This part closes the air cylinder of a three-jaw gripper and stops its piston. A neck 65 mm across is clamped flat on top of it. Datum: the housing's top face and the axis; angles from jaw 1.

- Bore 45; around it a seat 48.4 across and 0.75 deep for a 46 × 1 O-ring, which must not slip inward.
- Piston at its upper end: rim 44.7 across at −1.2, hub 26 across at +2.3. Only the hub may touch, with up to 1,150 N, and air must spread over the rim.
- Opening air comes from the neck at x 20.5, y −1.7. Closing air passes through at radius 27.5, 164°. Passages are 2.5, sealed above by 3 × 1 O-rings. Under the closing passage a third such ring lies in the housing's own seat, 5 across and 0.75 deep, and needs a flat face against it.
- Housing threads M3 at radius 27.5, ±26° and ±147°. Dowels 4 mm at radius 28, 80° and −90°. M5 screws pass at radius 28, 60/180/300°.
- 4 mm switches pass at radius 27.8, ±40°; 8 mm switches at radius 32.4, 0/120/240°.
- 8 bar; 400 a year.

The plate is milled from 7075 and hard-anodised, since it is the piston's stop. Spigot and dowel holes are cut in one set-up, so that they stay true to each other.

A spigot 45.9 across and 0.7 high keeps the O-ring in its seat. It ends 0.5 above the piston's rim, and that gap lets the opening air spread. The hub meets the floor of a 27 mm recess instead.

Thickness follows from that recess. At 4.5 mm, 2.2 mm remains above the hub, and 8 bar on a freely supported disc of that size gives 1.24 × 0.8 × 13.5² / 2.2² = 37 MPa. The piston's 1,150 N, spread over the same disc, is 2 MPa and gives about 94 MPa, which 7075 also bears.

Nothing may stand above the top face, so the M3 heads sink into counterbores 3.2 deep. The O-ring seats round both air holes are 0.75 deep, which squeezes 1 mm cord by a quarter. Open slots and notches in the rim let the switches pass.

The model, in CadQuery:

```python
"""Cylinder cover."""

import cadquery as cq
from math import cos, radians, sin

CLEARANCE = {2: 2.2, 2.5: 2.8, 3: 3.4, 4: 4.5, 5: 5.5, 6: 6.6}
AIR_D = 2.5  # air passages
PORT_SEAT_D = 5
SEAT_DEEP = 0.75
DOWEL_SLIP_D = 4.03
DOWEL_R = 28
DOWEL_ANGLES = (80, -90)
EDGE = 0.4
MOUTH = 0.3
STROKE = 8
RUN = 0.05  # running clearance, taken off the shaft
LOBES, FLATS = (0, 120, 240), (60, 180, 300)  # jaw 1 lies along the gripper's own x
GRIPPER_TURN, BOX_TURN = -90, -110
BODY_D = 65
HOUSING_Z = 38.5
BODY_FLAT = 30.5
MOUNT_R = 28
FLOOR_Z = 20.8
COVER_SEAL = (46, 1)
NOTCH_R, NOTCH_D = 32.7, 12  # way for an inductive switch
C_ANGLES = (40, -40)
C_R = 27.8
FEED_ANGLE = 164
FEED_R = 27.5
COVER_SCREW_R = 27.5
COVER_SCREW_ANGLES = (26, -26, 147, -147)
RIM_H = 8
PISTON_H = 11.5
HUB_D = 26
END_GAP = 0.5  # at the rim, at either stop: lets the air spread
PISTON_Z = FLOOR_Z + END_GAP + STROKE
COVER_T, COVER_SLOT_W = 4.5, 5
SPIGOT_D, SPIGOT_H = COVER_SEAL[0] - 2 * RUN, HOUSING_Z - PISTON_Z - RIM_H - END_GAP  # keeps the seal in its seat
HUB_ROOM_D, HUB_ROOM_H = HUB_D + 1, PISTON_H - RIM_H - END_GAP
COVER_SINK_D = 6.5
COVER_SINK = 3.2
AIR_Y = 12.4
VALVE_X = (19.8, 4.3)  # the front one, shut at rest, opens the jaws; the rear one, open at rest, closes them
VALVE_OUTLET = 7


def polar(r, angle):
    return r * cos(radians(angle)), r * sin(radians(angle))


def turned(point, angle):
    c, s = polar(1, angle)
    return point[0] * c - point[1] * s, point[0] * s + point[1] * c


def valve_spot(valve_x, x, y=0):
    """A point under an air valve, in the axes of the valve adapter, which stands on the neck, turned 20 degrees from the gripper."""
    return valve_x + y, AIR_Y - x


OPEN_FEED = turned(valve_spot(VALVE_X[0], VALVE_OUTLET), BOX_TURN - GRIPPER_TURN)
CLOSE_FEED = polar(FEED_R, FEED_ANGLE)
MOUNTS = [polar(MOUNT_R, a) for a in FLATS]
DOWELS = [polar(DOWEL_R, a) for a in DOWEL_ANGLES]
COVER_SCREWS = [polar(COVER_SCREW_R, a) for a in COVER_SCREW_ANGLES]


def body(height):
    triangle = (
        cq.Workplane("XY")
        .transformed(rotate=(0, 0, 60))
        .polygon(3, 4 * BODY_FLAT)
        .extrude(height)
    )
    notches = (
        cq.Workplane("XY")
        .pushPoints([polar(NOTCH_R, a) for a in LOBES])
        .circle(NOTCH_D / 2)
        .extrude(height)
    )
    return cq.Workplane("XY").circle(BODY_D / 2).extrude(height).intersect(triangle).cut(notches)


def open_slot(angle, r, width, height):
    """A round-ended slot that runs outward from radius r."""
    return (
        cq.Workplane("XY")
        .center(*polar(r + width / 2, angle))
        .slot2D(2 * width, width, angle)
        .extrude(height)
    )


plate = body(COVER_T)
for angle in C_ANGLES:
    plate = plate.cut(open_slot(angle, C_R, COVER_SLOT_W, COVER_T))

spigot = (
    cq.Workplane("XY")
    .circle(SPIGOT_D / 2)
    .extrude(-SPIGOT_H)
    .faces("<Z")
    .edges()
    .chamfer(EDGE / 2)
)
hub_room = (
    cq.Workplane("XY", origin=(0, 0, -SPIGOT_H))
    .circle(HUB_ROOM_D / 2)
    .extrude(HUB_ROOM_H)
)
cover = plate.union(spigot).cut(hub_room)

# fitting holes, with the lead-in on the underside; x and y trade places on the YX plane
cover = (
    cover.copyWorkplane(cq.Workplane("YX"))
    .pushPoints([(y, x) for x, y in DOWELS])
    .cskHole(DOWEL_SLIP_D, DOWEL_SLIP_D + 2 * MOUTH, 90)
)

top = cq.Workplane("XY", origin=(0, 0, COVER_T))
cover = cover.copyWorkplane(top).pushPoints(MOUNTS).hole(CLEARANCE[5])
cover = (
    cover.copyWorkplane(top)
    .pushPoints(COVER_SCREWS)
    .cboreHole(CLEARANCE[3], COVER_SINK_D, COVER_SINK)
)
cover = (
    cover.copyWorkplane(top)
    .pushPoints([OPEN_FEED, CLOSE_FEED])
    .cboreHole(AIR_D, PORT_SEAT_D, SEAT_DEEP)
)

result = cover
```
